The drone's chemical tank needs a filling neck. The tank is HDPE with a 3 mm wall and a 99 mm hole; the joint must never leak or loosen. Heights are from the tank's outer face.

The screw cap has a 104 × 4 mm thread. Closed, its rim stands at 14 mm, and its flat gasket, 88 to 103 mm across, meets the neck at 30 mm. A springy tether ring sits from 3 to 13 mm up. Its bore is 105 mm, with a lip at the top that reaches in to 102.5 mm and must catch under something. A 2.6 mm peg on its underside, 55 mm from the axis, stops it turning.

Users pour from cans, so leave at least 80 mm clear. We build 100 a year.

HDPE welds to the tank, so the neck is HDPE too, spin-welded without glue or seal. At 100 a year it is turned; a mould that splits to release the outside thread would not pay.

A 98.6 mm spigot, 3 mm long, centres it in the hole. A 118 mm flange, 3 mm thick, gives the weld its area and the tether ring its seat. A 3 mm hole through the flange takes the ring's peg.

The thread runs from 13.5 mm to the top at 30 mm. Below it the neck is relieved to 98.8 mm, so that the ring can snap over the thread and its lip catch underneath. The ring is 10 mm high and the space between flange and thread 10.5 mm; with the thread starting at 13 mm there would be no play, and a ring slightly over height would not snap in. The cap, whose rim stands at 14 mm, loses no grip. The bore is 92 mm, well above the 80 mm asked, and still leaves 3.4 mm of wall at the relief. The top edge is chamfered 2.4 mm to start the cap, with a flat land 3.6 mm wide inside it for the gasket.

The part in CadQuery (millimetres):

```python
"""Filler neck. Spin-welded into the tank; the hole in its flange keys the tether ring."""

import cadquery as cq

FILLER_HOLE = 99
FILLER_R = 52
FILLER_BORE = 46
FILLER_H = 30
FILLER_FLANGE = 59

# the relief under the thread is 0.5 higher than the tether ring, so that the ring snaps in
FILLER_NECK = [
    (FILLER_HOLE / 2 - 0.7, -3),
    (FILLER_HOLE / 2 - 0.2, -2.5),
    (FILLER_HOLE / 2 - 0.2, 0),
    (FILLER_FLANGE, 0),
    (FILLER_FLANGE, 3),
    (FILLER_R - 2.6, 3),
    (FILLER_R - 2.6, 13.5),
    (FILLER_R, 13.5),
    (FILLER_R, FILLER_H - 2.4),
    (FILLER_R - 2.4, FILLER_H),
    (FILLER_BORE, FILLER_H),
    (FILLER_BORE, -3),
]
TETHER_PEG = (0, FILLER_R + 3)

neck = cq.Workplane("XZ").polyline(FILLER_NECK).close().revolve(360, (0, 0, 0), (0, 1, 0))
neck = neck.cut(cq.Workplane("XY").center(*TETHER_PEG).circle(3 / 2).extrude(3))

result = neck
```
